Bottom and back of a tracked carrier's body. Datum: centreline, front end, underside there.

- Side walls: inner faces x ±229, y 0 to 872; their top flanges are 25 wide, at z 212.
- Cross beams below: y 217 and 583.
- Battery pack, 57 kg: y 0 to 466, two M6 screws from below at x -32, y 25 and 55.
- Gearboxes reach z -48 over y 712 to 856. Nothing below z -60.
- M6 fixings: 184 x 116 about y 573; 190 x 104 about y 775.
- M4 fixings: x 114 and 202 at y 248 and 426; x 124 and 196 at y 147; x 138 and 192 at y 89.
- Back: cover on four M6, 226 x 170 about z 82, giving hand access; M10 aerial at x 175, z 180.
- Deck underside z 242, deck rails x ±203, sealed by 9 mm sponge.
- Rain must drain. 300 yearly.

One 3 mm S235 blank with three bends makes the floor, the belly and the back, so the low rear corner, where water collects, has no seam across it.

The floor steps down 54 mm at 45° behind the battery. Its upper face is then at z -51, 3 mm under the gearboxes, and its underside at -54, inside the limit.

The back rises to z 236 and narrows to x ±197 between the deck's rails. The 6 mm left all round squeezes the 9 mm sponge by a third. The upper corners are cut away for the walls' flanges. A 200 x 212 opening gives hand access and leaves the cover's screws outside it.

A 3 mm sheet holds only three turns of an M6 thread, so the fixings are clinch nuts, in 8.7 mm holes for M6 and 5.4 for M4, drilled after laser cutting. The battery's screws pass through plain 6.6 mm holes. Two 8 mm drains sit at the back of the belly, at y 852.

The part in OpenSCAD (millimetres):

```openscad
// Floor, in the carrier's coordinates: the brief's datum lies at y -317, z 160 here.

$fn = 96;
eps = 0.01;

SHEET = 3;
BEND_R = 3;
CLINCH_HOLE = 8.7;  // M6 clinch nut
CLINCH_HOLE_M4 = 5.4;
CLEAR_M6 = 6.6;  // ISO 273 medium
DECK_TOP = 405;
RIB = [30, 30];  // width, height
DECK_SHIM = 1;  // DIN 988, picked from 0.1 to 2 to fill the gap between body and deck
SEAL_GAP = 6;
BODY_HALF = 232;
BODY_FRONT = -317;
FLOOR_Z = 160;
BODY_REAR = 555;
BELLY_Y = 330;
BELLY_DROP = 54;  // the floor drops under the gearboxes
BODY_TOP = DECK_TOP - SHEET - RIB[1];
INNER_HALF = BODY_HALF - SHEET;
MOUNT_X = BODY_HALF + DECK_SHIM;
WALL_FLANGE = 25;
RAIL_IN = MOUNT_X - RIB[0];
END_HALF = RAIL_IN - SEAL_GAP;
END_TOP = DECK_TOP - SHEET - SEAL_GAP;  // the back rises between the deck's rails
SHOULDER_HALF = BODY_HALF - WALL_FLANGE - 0.5;
DRAIN_D = 8;
DRAIN_AT = [[-40, 535], [40, 535]];
HATCH_X = -32;
COVER_Z = 242;
COVER_OPENING = [200, 212, 6];  // width, height, corner radius
COVER_SCREWS = [226, 170];
DRAWER_SCREW_Y = [-292, -262];
CONTROLLER_AT = [0, 256];
CONTROLLER_SCREWS = [184, 116];
TRAY_Y = 458;
TRAY_SCREWS = [190, 104];
CONVERTER_AT = [160, -170];
CONVERTER_SCREWS = 72;
DIODE_AT = [165, -228];
DIODE_SCREWS = 54;
BOX_AT = [158, 20];
BOX_SCREWS = [88, 178];
AERIAL_AT = [175, 340];
AERIAL_THREAD = 10;

// Two or four places about a centre.
function pattern(at, across, along = 0) =
    [for (i = [-1, 1], j = along == 0 ? [0] : [-1, 1]) at + [i * across, j * along] / 2];

DRAWER_HOLES = [for (y = DRAWER_SCREW_Y) [HATCH_X, y]];
CONTROLLER_HOLES = pattern(CONTROLLER_AT, CONTROLLER_SCREWS[0], CONTROLLER_SCREWS[1]);
BAY_HOLES = concat(
    pattern(BOX_AT, BOX_SCREWS[0], BOX_SCREWS[1]),
    pattern(CONVERTER_AT, CONVERTER_SCREWS),
    pattern(DIODE_AT, DIODE_SCREWS)
);
TRAY_HOLES = pattern([0, TRAY_Y], TRAY_SCREWS[0], TRAY_SCREWS[1]);
COVER_HOLES = pattern([0, COVER_Z], COVER_SCREWS[0], COVER_SCREWS[1]);
FLOOR_LINE = [
    [BODY_FRONT, FLOOR_Z + SHEET / 2],
    [BELLY_Y, FLOOR_Z + SHEET / 2],
    [BELLY_Y + BELLY_DROP, FLOOR_Z - BELLY_DROP + SHEET / 2],
    [BODY_REAR - SHEET / 2, FLOOR_Z - BELLY_DROP + SHEET / 2],
    [BODY_REAR - SHEET / 2, END_TOP]
];

// The normal to the left of a heading.
function normal(heading) = [-sin(heading), cos(heading)];

// One face of a folded sheet: side 1 lies left of the line, -1 right of it.
function face(line, side, thickness) =
    let (
        last = len(line) - 1,
        headings = [for (i = [0:last - 1]) let (d = line[i + 1] - line[i]) atan2(d[1], d[0])],
        middle_r = BEND_R + thickness / 2
    )
    concat(
        [line[0] + side * thickness / 2 * normal(headings[0])],
        [for (i = [1:last - 1])
            let (
                start = headings[i - 1],
                turn = headings[i] - start,
                s = sign(turn),
                centre = line[i] + s * middle_r / cos(turn / 2) * normal(start + turn / 2),
                r = middle_r - s * side * thickness / 2,
                steps = ceil($fn * abs(turn) / 360)
            )
            for (k = [0:steps]) centre - s * r * normal(start + turn * k / steps)],
        [line[last] + side * thickness / 2 * normal(headings[last - 1])]
    );

// The section of a sheet whose middle follows the line, with the bend radius at each corner.
module folded(line, thickness = SHEET) {
    right = face(line, -1, thickness);
    left = face(line, 1, thickness);
    polygon(concat(right, [for (i = [len(left) - 1:-1:0]) left[i]]));
}

module corner_cut_out() {
    flange = BODY_TOP - SHEET;
    polygon([
        [INNER_HALF + eps, END_TOP + eps],
        [END_HALF - 4, END_TOP + eps],
        [END_HALF - 4, END_TOP],
        [END_HALF, END_TOP - 4],
        [END_HALF, BODY_TOP],
        [SHOULDER_HALF, BODY_TOP],
        [SHOULDER_HALF, flange],
        [INNER_HALF - BEND_R, flange],
        [INNER_HALF, flange - BEND_R],
        [INNER_HALF + eps, flange - BEND_R]
    ]);
}

// What the rear wall lacks: its corners under the walls' flanges and the deck's rails,
// the service opening, the aerial's hole.
module rear_cut_outs() {
    corner_cut_out();
    mirror([1, 0]) corner_cut_out();
    translate([0, COVER_Z])
        offset(r = COVER_OPENING[2])
            square([COVER_OPENING[0] - 2 * COVER_OPENING[2],
                    COVER_OPENING[1] - 2 * COVER_OPENING[2]], center = true);
    translate(AERIAL_AT) circle(r = AERIAL_THREAD / 2 + 0.25);
}

module floor_holes(places, diameter) {
    for (p = places)
        translate([p[0], p[1], FLOOR_Z - BELLY_DROP - eps])
            cylinder(d = diameter, h = BELLY_DROP + SHEET + 2 * eps);
}

difference() {
    rotate([90, 0, 90])
        linear_extrude(height = 2 * INNER_HALF, center = true)
            folded(FLOOR_LINE);

    floor_holes(concat(CONTROLLER_HOLES, TRAY_HOLES), CLINCH_HOLE);
    floor_holes(BAY_HOLES, CLINCH_HOLE_M4);
    floor_holes(DRAWER_HOLES, CLEAR_M6);
    floor_holes(DRAIN_AT, DRAIN_D);

    translate([0, BODY_REAR + eps, 0])
        rotate([90, 0, 0])
            linear_extrude(height = SHEET + 2 * eps) {
                rear_cut_outs();
                for (p = COVER_HOLES)
                    translate(p) circle(d = CLINCH_HOLE);
            }
}
```
